Presses a brake's ring plate down when a solenoid pushes. Datum: joint axis and housing floor, in mm.
- Pivots: two 2 mm pins on one line at y −24, z 6.5, pointing inward from ears whose inner faces are at x ±29.3.
- Ring plate: pressed at x ±28.5, y 0; its top moves from z 6.5 to 4.5.
- Solenoid: a 4 mm plunger tip at x −37.5, y 0, moves from z 13 to 11 with 4 N.
- Springs push the plate up with 3.1 N at the bottom.
- Both pressed points must stay level within 0.5.
- An M3 screw at x 0, y −35.5, below the lever, must stay reachable from above.
- Two more M3 screws, at x ±31.6, y −16.1, go in from above once the lever is on; their heads are 5.5 mm across and end at z 4.5.
- Two 5 mm hexagon spacers stand at x ±27.6, y −38, and reach up to the circuit board.
- A circuit board lies at z 15.5.
- 3,000 a year.

The solenoid pushes on one side only, yet both sides of the plate must go down. So the lever is a fork of 1 mm DC01 sheet, cut by laser and bent: two arms, a bridge behind the pivots, and a tab that reaches out under the plunger. Plunger and noses are both 24 mm from the pivots, so 4 N arrive as 4 N, enough against 3.1.

The far nose is driven through the bridge, which twists. Half the spring force on a 24 mm arm is 37 N·mm; a plain 5 mm strip would let that nose lag by about 0.4 mm. A web makes the bridge 18 mm wide over 46 mm of its length, and cuts this to about 0.15 mm. The web ends at x ±23, 1.7 mm short of the spacers. A 7 mm hole in it lets the middle M3 screw through. The heads of the two side screws would catch the arms by 0.1 mm on their way down, so the lever is pushed away from each in turn, within its 0.3 mm of side play.

The noses are round, with a 2 mm radius, so that they roll on the plate. The pivot holes are 2.07 mm.

The model, in CadQuery:

```python
"""Heavy brake lever."""

import math
import cadquery as cq

# Heavy module
pin_r = 23
pivot_y = -24
disc_r = pin_r + 7
clamp_r = disc_r + 5.5
bridge_y = -pin_r - 6.5
fork_x = pin_r + 6
solenoid_x = -pin_r - 14.5

SLIDER_T = 2.5
LEVER_T = 1
SLIDER_Z = 2
PIVOT_Z = 6.5
LEVER_TOP = 11
PIVOT_D = 2
PIVOT_BORE, LEVER_WEB, WEB_HOLE = PIVOT_D + 0.07, (46, 18), 7


def sheet_bend(at, side, t, width):
    """A quarter bend of inside radius t: the sheet comes along x towards that side, with its top at that place, and turns down."""
    outer_r = 2 * t
    c = math.sqrt(0.5)
    return (
        cq.Workplane("XZ", origin=at)
        .moveTo(0, 0)
        .threePointArc((side * outer_r * c, outer_r * (c - 1)), (side * outer_r, -outer_r))
        .lineTo(side * t, -outer_r)
        .threePointArc((side * t * c, t * c - outer_r), (0, -t))
        .close()
        .extrude(width / 2, both=True)
    )


def make_brake_lever():
    """A fork: its two noses press the sliding plate down when the solenoid pushes on its tab."""
    t, x, bridge_w = LEVER_T, fork_x, 5
    top, nose_z, heel, belly = LEVER_TOP - 2 * t, SLIDER_Z + SLIDER_T + 2, PIVOT_Z - 2.5, PIVOT_Z - 0.5

    bridge = (
        cq.Workplane("XY", origin=(0, bridge_y, LEVER_TOP))
        .rect(2 * x - 4 * t, bridge_w)
        .extrude(-t)
    )
    # a web keeps the long bridge from twisting, so that the far nose follows; a clamp screw goes in through it
    web = (
        cq.Workplane("XY", origin=(0, bridge_y + bridge_w / 2 - LEVER_WEB[1] / 2, LEVER_TOP))
        .rect(*LEVER_WEB)
        .extrude(-t)
        .edges("|Z")
        .fillet(3)
    )
    web_hole = (
        cq.Workplane("XY", origin=(0, -clamp_r, LEVER_TOP))
        .circle(WEB_HOLE / 2)
        .extrude(2 * t, both=True)
    )
    lever = bridge.union(web).cut(web_hole)

    for side in (1, -1):
        arm = (
            cq.Workplane("YZ", origin=(side * (x - t / 2), 0, 0))
            .polyline([
                (bridge_y - bridge_w / 2, heel),
                (pivot_y + 2, heel),
                (pivot_y + 5, belly),
                (3, belly),
                (3, top),
                (bridge_y - bridge_w / 2, top),
            ])
            .close()
            .extrude(t / 2, both=True)
            .moveTo(0, nose_z)
            .circle(2)
            .extrude(t / 2, both=True)
            .moveTo(pivot_y, PIVOT_Z)
            .circle(PIVOT_BORE / 2)
            .extrude(t, both=True, combine="cut")
        )
        bend = sheet_bend((side * (x - 2 * t), bridge_y, LEVER_TOP), side, t, bridge_w)
        lever = lever.union(bend).union(arm)

    tab = (
        cq.Workplane("XY", origin=(-x - t, 0, LEVER_TOP - t))
        .box(-solenoid_x - x + 2, 6, t, centered=(False, True, False))
        .translate((solenoid_x + x - 2, 0, 0))
    )
    return lever.union(sheet_bend((-x - t, 0, LEVER_TOP), 1, t, 6)).union(tab)


result = make_brake_lever()
```
